Holds down one battery in a mobile robot that also travels by trailer.

- The battery is 197 mm long, 166 wide and 170 high, weighs 7 kg and stands in a shallow tray that holds it sideways only. The part must hold it lengthwise and down.
- Its two terminals stand on top, 70 mm each side of the middle and 50 mm off the centreline. They are 18 mm across and 8 mm high, and must stay well clear.
- Two M5 threads lie under the tray's base, on the centreline, 111 mm each side of the middle. The base's top is level with the battery's underside.
- A foam pad 6 mm thick, 180 x 30 mm, goes on top of the battery and should be squeezed by a third.
- Jolts of 5 g upward.
- Free length at floor level: 250 mm.
- Damp air with traces of ammonia; 100 a year.

At 5 g the battery pulls up with 7 × 9.81 × 5 = 343 N, or 172 N on each leg. A plain hoop over the middle is simplest: 30 x 3 mm flat bar in 304 stainless, bent to shape and drilled, with no coating to chip.

Inside, it is 198 mm long, which leaves 0.5 mm at each end of the battery, and 174 mm high. The 4 mm over the battery squeezes the 6 mm pad by a third, and the pad takes up the battery's height tolerance.

The strap runs along the centreline, so its edge stays 26 mm from the terminals. The feet turn outward to 121 mm from the middle, with 5.5 mm holes at 111. The bends' inner radius is 3 mm, which ends 1.75 mm short of the screw heads. The screws must be M5 x 12, which is asked of the frame's designer: foot, tray, floor and nut add up to 3 + 2 + 3 + 2 = 10 mm, and a 10 mm screw would end flush in its nut.

In the feet, from the screw head's edge to the leg's middle is 6.25 mm, so 172 × 6.25 / 45 mm³ gives 24 MPa, about an eighth of the 205 MPa yield of soft 304. The long top sets the thickness. The pad lays the 343 N on 180 mm of the 201 mm between the legs' middles. If the corners gave, the moment in the top's middle would be 343 × (201 / 4 − 180 / 8) = 9520 N mm. But the legs are as stiff as the top, and even on hinged feet the corners take at least 343 × 201 / (4 × (3 + 2 × 174 / 201)) = 3640 N mm of it, which leaves 5880. A 1.5 mm bar has only 11.25 mm³, and would see about 520 MPa, two and a half times the yield: the top would bend for good. In the 3 mm bar 5880 / 45 mm³ gives 131 MPa, under two thirds of the yield. The 5 g jolt still has to be tested.

The model, in CadQuery:

```python
"""Battery strap."""

import cadquery as cq

SIDES = (1, -1)  # the battery's two ends, along x
CLEAR = {3: 3.4, 4: 4.5, 5: 5.5, 6: 6.6, 8: 9, 10: 11}  # clearance holes, ISO 273
BATTERY = (197, 166, 170)
STRAP_W = 30
STRAP_T = 3  # at 1.5 a jolt of 5 g would bend the long top for good
STRAP_X = 111
STRAP_PLAY = 0.5
STRAP_GAP = 4


def bends(body, where):
    """The edges along y at the bends, without those at the strap's ends."""
    return body.edges("|Y").edges(where).filter(lambda e: abs(e.Center().x) < end - 1)


side, end, top = BATTERY[0] / 2 + STRAP_PLAY, STRAP_X + 10, BATTERY[2] + STRAP_GAP
strap = (
    cq.Workplane("XZ")
    .polyline([
        (-end, 0), (-side, 0), (-side, top), (side, top), (side, 0), (end, 0),
        (end, STRAP_T), (side + STRAP_T, STRAP_T), (side + STRAP_T, top + STRAP_T),
        (-side - STRAP_T, top + STRAP_T), (-side - STRAP_T, STRAP_T), (-end, STRAP_T),
    ])
    .close()
    .extrude(STRAP_W / 2, both=True)
)
strap = bends(strap, "not (<Z or >Z)").fillet(STRAP_T)
strap = bends(strap, "<Z or >Z").fillet(2 * STRAP_T)
strap = (
    strap.copyWorkplane(cq.Workplane("XY"))
    .pushPoints([(s * STRAP_X, 0) for s in SIDES])
    .circle(CLEAR[5] / 2)
    .cutBlind(STRAP_T)
)

result = strap
```
